Hollow plastic columns cover both sides of a robot's body. Screws at the top hold each one down; its lower end must be kept in place, yet lift straight off for repairs. Two per robot, 600 a year.

Datum: the robot's axis, with x outward; heights from the floor.
- Column: ABS, 3 mm wall, lower edge at 270.3 mm. Inside it reaches x 207. Its half width is 75 mm at x 150 and narrows by 1.5° outward; the outer corners have a 39 mm radius.
- Body wall: its outer face lies at x 150.
- Below is a cover with its top at 270 mm. Two M4 cap screws hold it at (182, ±25), with heads 7 mm across and 4 mm high.
- Load: 50 N sideways, half of a 100 N push at mid height.
- Nothing may show from outside.

The screw heads below are already there, so they can serve as locating pins. The foot is a flat plug, glued into the column's lower end, with two holes that drop over the heads. Lifting the column frees it, and no extra fastener is needed.

The holes are 7.4 mm, 0.2 mm clear all round. The plate is 6 mm thick, so the 4 mm heads stay inside it. About 3.7 mm of each head engages. If one head takes all 50 N, it presses with 1.9 MPa, which is low for ABS.

The outline follows the column's inside with a 0.15 mm glue gap, from x 152 to about x 207. Starting at 152 keeps it 2 mm off the body wall. It also closes the column's end and holds its thin walls to shape. I rout it from ABS sheet, which bonds well to the ABS column; a laser would melt the edges and give off toxic fumes, hydrogen cyanide among them. The shape is symmetrical, so one piece fits both sides.

The part in FreeCAD (millimetres):

```python
"""Column foot. x and y are measured from the robot's axis; z = 0 is the foot's underside, 270.3 mm above the floor."""

import math
import FreeCAD as App
import Part
from FreeCAD import Vector

WALL = 3
DRAFT = 1.5
BODY_W = 300
EDGE_R = 30
COLUMN_X = 210
COLUMN_HALF = 78
COLUMN_R = 42
GLUE_GAP = 0.15
FOOT_T, FOOT_PIN_X, FOOT_PIN_Y = 6, 182, 25


def tan(degrees):
    return math.tan(math.radians(degrees))


def column_plan(inset, root):
    end = COLUMN_X - inset
    near, far = (COLUMN_HALF - inset - (x - BODY_W / 2) * tan(DRAFT) for x in (root, end))
    points = [(root, -near), (end, -far), (end, far), (root, near), (root, -near)]
    return Part.Face(Part.makePolygon([Vector(x, y, 0) for x, y in points]))


inset = WALL + GLUE_GAP
foot = column_plan(inset, BODY_W / 2 + 2).extrude(Vector(0, 0, FOOT_T))
corners = [
    e for e in foot.Edges
    if abs(e.CenterOfMass.x - (COLUMN_X - inset)) < 0.01 and abs(e.CenterOfMass.z - FOOT_T / 2) < 0.01
]
foot = foot.makeFillet(max(COLUMN_R - inset, EDGE_R / 2), corners)

for y in (FOOT_PIN_Y, -FOOT_PIN_Y):
    foot = foot.cut(Part.makeCylinder(7.4 / 2, FOOT_T, Vector(FOOT_PIN_X, y, 0)))

result = foot
Part.show(result)
```
